The thumb of a prosthetic hand presses a key or card against the index finger. This is its first segment, between two elastic hinges.

From the base pivot, with x toward the tip, z out of the back and y along the axis:

- The base hinge has a round end of 5.5 mm, 12 mm wide, at x 6. The end joint's pivot is at x 32, in the same direction, with an equal round end at x 26. Both webs are 2.2 mm.
- Base joint: 30° of bend. The hand's face stands upright, 0.8 mm behind the pivot.
- End joint: 40° of bend. The tip's face falls away by 18°; the tip is 19.5 mm wide, 7 mm above the pivot and 11 mm below.
- A wall of the hand runs alongside at y = -11.5.
- The 1 mm cord passes 10 mm under both pivots, with up to 230 N.
- Pinching must not slide the joints apart sideways.
- 50 a year, scaled.

Side load from the pinch decides how the hinges are held. Each round end goes in sideways over a 0.5 mm lip, whose square side then keeps it from sliding back; the seat's other end is blind. The two seats open to opposite sides.

The bevels set the stops. At the base I cut 26.5°, so that after 30° of bend the end stands just past upright, against the hand's face. At the outer end 22° and the tip's 18° make the 40°.

The cord's channel is 3 mm wide and runs straight, 10 mm down. The thumb is therefore deep: about 15 mm below the hinges at its middle, with 3.5 mm of plastic under the channel. It is 21 mm wide at the base, which clears the wall by 1 mm.

It is printed upright in PLA, which needs no tooling for each wearer's size.

The model, in FreeCAD:

```python
"""Thumb root."""

import math
import FreeCAD as App
import Part
from FreeCAD import Vector

GAP = 1.6  # between two segments, on the back
SEAT = 5.4
SEAT_LIP, SEAT_RAMP = 0.5, 1.2  # a bulb is pushed in sideways over this lip, whose square side then keeps it in
SPAN = 6  # from the pivot to the middle of a bulb
THROAT, MOUTH = 2.6, 4  # the seat's slot flares, so that the web bends over its whole length, and its cheeks keep it from kinking
THUMB_HINGE_WIDTH = 12
END_PLAY = 0.1  # at each end of a bulb
CHANNEL = 3
THUMB_ARM = 10  # how far under its hinges a cord's channel runs
FULLNESS = 0.92  # of a digit's section: 1 is nearly square
RIM = 0.6  # radius round a segment's ends
THUMB_LENGTHS = (32, 26)
THUMB_BEVELS = (26.5, 22, 18)  # the root's two ends, the tip
THUMB_ROOT_ROWS = [(-1, 21, 8.3, -11), (7, 21, 6.7, -14.5), (17, 20.5, 7, -15.5), (26, 20, 7.6, -14), (33, 19.5, 7, -10.5)]
BACKWARD = App.Placement(Vector(0, 0, 0), App.Rotation(Vector(0, 0, 1), 180))


def faired(rows, steps=3):
    """Sections on the cubic B-spline that the rows control, from the first row to the last."""
    first, last = ([2 * a - b for a, b in zip(*pair)] for pair in ((rows[0], rows[1]), (rows[-1], rows[-2])))
    net = [first, *rows, last]
    shares = [((1 - t) ** 3, 3 * t**3 - 6 * t**2 + 4, 3 * (t + t**2 - t**3) + 1, t**3) for t in (k / steps for k in range(steps))]
    return [[sum(s * v for s, v in zip(share, column)) / 6 for column in zip(*net[i : i + 4])] for i in range(len(rows) - 1) for share in shares] + [rows[-1]]


def section(points):
    """The wire of a closed B-spline."""
    knots = [float(k) for k in range(len(points) + 1)]
    curve = Part.BSplineCurve()
    curve.buildFromPolesMultsKnots(points, [1] * len(knots), knots, True, 3)
    return Part.Wire([curve.toShape()])


def digit_skin(rows):
    """A smooth solid along x through rows of (x, width, back, pad)."""
    side = 3 / (2 + FULLNESS)
    corner = side * FULLNESS
    oval = [(-corner, -corner), (0, -side), (corner, -corner), (side, 0), (corner, corner), (0, side), (-corner, corner), (-side, 0)]
    sections = [section([Vector(x, u * width / 2, (back + pad) / 2 + v * (back - pad) / 2) for u, v in oval]) for x, width, back, pad in faired(rows)]
    return Part.makeLoft(sections, True, False, False, 8)


def tan(degrees):
    return math.tan(math.radians(degrees))


def polygon(points):
    """The flat face inside a closed polygon."""
    return Part.Face(Part.makePolygon(points + points[:1]))


def joint_room(bevel, size=30):
    """All that lies behind a segment's end: a face above the hinge, and under it a bevel that points at the pivot."""
    face = GAP / 2
    outline = [(-size, size), (-size, -size), (size * tan(bevel), -size), (face, -face / tan(bevel)), (face, size)]
    return polygon([Vector(x, -size, z) for x, z in outline]).extrude(Vector(0, 2 * size, 0))


def side_seat(width, through=20):
    """A hinge slides into this from +y, over a lip, as far as its blind end."""
    end, radius = width / 2 + END_PLAY, SEAT / 2
    cheek = [(-GAP, MOUTH / 2), (0, MOUTH / 2), (SPAN - SEAT / 3, THROAT / 2), (SPAN, THROAT / 2)]
    outline = cheek + [(x, -z) for x, z in reversed(cheek)]
    slot = polygon([Vector(x, -end, z) for x, z in outline]).extrude(Vector(0, end + through, 0))
    flank = [(0, -end), (radius, -end), (radius, end), (radius - SEAT_LIP, end), (radius, end + SEAT_RAMP), (radius, through), (0, through)]
    barrel = polygon([Vector(SPAN - r, y, 0) for r, y in reversed(flank)]).revolve(Vector(SPAN, 0, 0), Vector(0, 1, 0), 360)
    return slot.fuse(barrel).removeSplitter()


def bore(start, end, diameter, past=0):
    """A straight passage, which runs on past both points."""
    length = (end - start).Length
    along = (end - start) * (1 / length)
    return Part.makeCylinder(diameter / 2, length + 2 * past, start - along * past, along)


def rims(segment):
    """The edges in which a segment's skin meets its ends."""
    skin = [edge for face in segment.Faces if isinstance(face.Surface, Part.BSplineSurface) for edge in face.Edges]
    ends = [edge for face in segment.Faces if isinstance(face.Surface, Part.Plane) for edge in face.Edges]
    return [edge for edge in ends if any(edge.isSame(other) for other in skin)]


def channel_mouths(outer, bevels, arm):
    """Where a segment's channel opens in its two bevels."""
    return Vector(arm * tan(bevels[0]), 0, -arm), outer.multVec(Vector(-arm * tan(bevels[1]), 0, -arm))


skin = digit_skin(THUMB_ROOT_ROWS)
outer = App.Placement(Vector(THUMB_LENGTHS[0], 0, 0), App.Rotation())
bevels = THUMB_BEVELS[:2]
hinge_width = THUMB_HINGE_WIDTH
far_end = (outer * BACKWARD).toMatrix()

segment = skin.cut(joint_room(bevels[0]))
segment = segment.cut(joint_room(bevels[1]).transformed(far_end))
segment = segment.makeFillet(RIM, rims(segment))
segment = segment.cut(side_seat(hinge_width))
segment = segment.cut(side_seat(hinge_width).transformed(far_end))
segment = segment.cut(bore(*channel_mouths(outer, bevels, THUMB_ARM), CHANNEL, past=CHANNEL))

result = segment
Part.show(result)
```
